The door stay of an outdoor cabinet is a steel arm that swings over the sill, and this pin links it to a slotted track on the door. Heights count from the arm's underside. The arm is 8 mm thick and has a reamed 12.00 mm bore; the track lies from 15 to 18 mm and its slot is 12.5 mm wide. A loose catch, 18 mm high with a 12.2 mm bore, rides on the track round the pin. It drops 6 mm into a pocket when the door is wide open, is lifted out by hand, needs 1.5 mm of free lift above the track, and must not come off. Wind on the open door loads the pin with 1.2 kN at the track. It is fitted from above after the door is hung, and works outdoors in all weathers; 500 a year.

A plain headed pin does all of this, turned in one chucking from 303 stainless. That steel cuts freely and needs no coating, which would spoil the fit and wear off in the slot.

The shank is 12.04 mm, so it presses into the arm's 12.00 mm bore with 0.04 mm of interference, yet still slides in the slot and leaves the catch free. A 0.5 mm chamfer starts it in the bore.

The length follows from the stack: 18 mm to the top of the track, 18 mm of catch and 1.5 mm of lift make 37.5 mm under the head. The head, 18 mm across and 3 mm thick, keeps the catch on.

The load acts 8.5 mm above the arm: 1,200 x 8.5 / 170 mm³ is 60 MPa in bending, which the steel bears easily.

The part in OpenSCAD (millimetres):

```openscad
// Stay pin.

$fn = 96;

STAY_PRESS = 0.04;
LEAD_IN = 0.5;  // chamfer on pins
DOOR_TUBE = [40, 15, 1.5];
DOOR_FRAME_Z = [154, 2274];
STAY_Z = 179;
STAY_PIN = 12;
TRACK_T = 3;
TRACK_Z = DOOR_FRAME_Z[0] + DOOR_TUBE[0];
STAY_HEAD = [18, 3];
STAY_DROP = 6;
STAY_LIFT = 1.5;
STAY_KNOB = [25, 12];
STAY_PIN_L = TRACK_Z + TRACK_T - STAY_Z + STAY_DROP + STAY_KNOB[1] + STAY_LIFT;

module pin() {
    r = (STAY_PIN + STAY_PRESS) / 2;
    head_r = STAY_HEAD[0] / 2;
    top = STAY_PIN_L + STAY_HEAD[1];

    rotate_extrude()
        polygon([
            [0, 0],
            [r - LEAD_IN, 0],
            [r, LEAD_IN],
            [r, STAY_PIN_L],
            [head_r, STAY_PIN_L],
            [head_r, top],
            [0, top]
        ]);
}

pin();
```
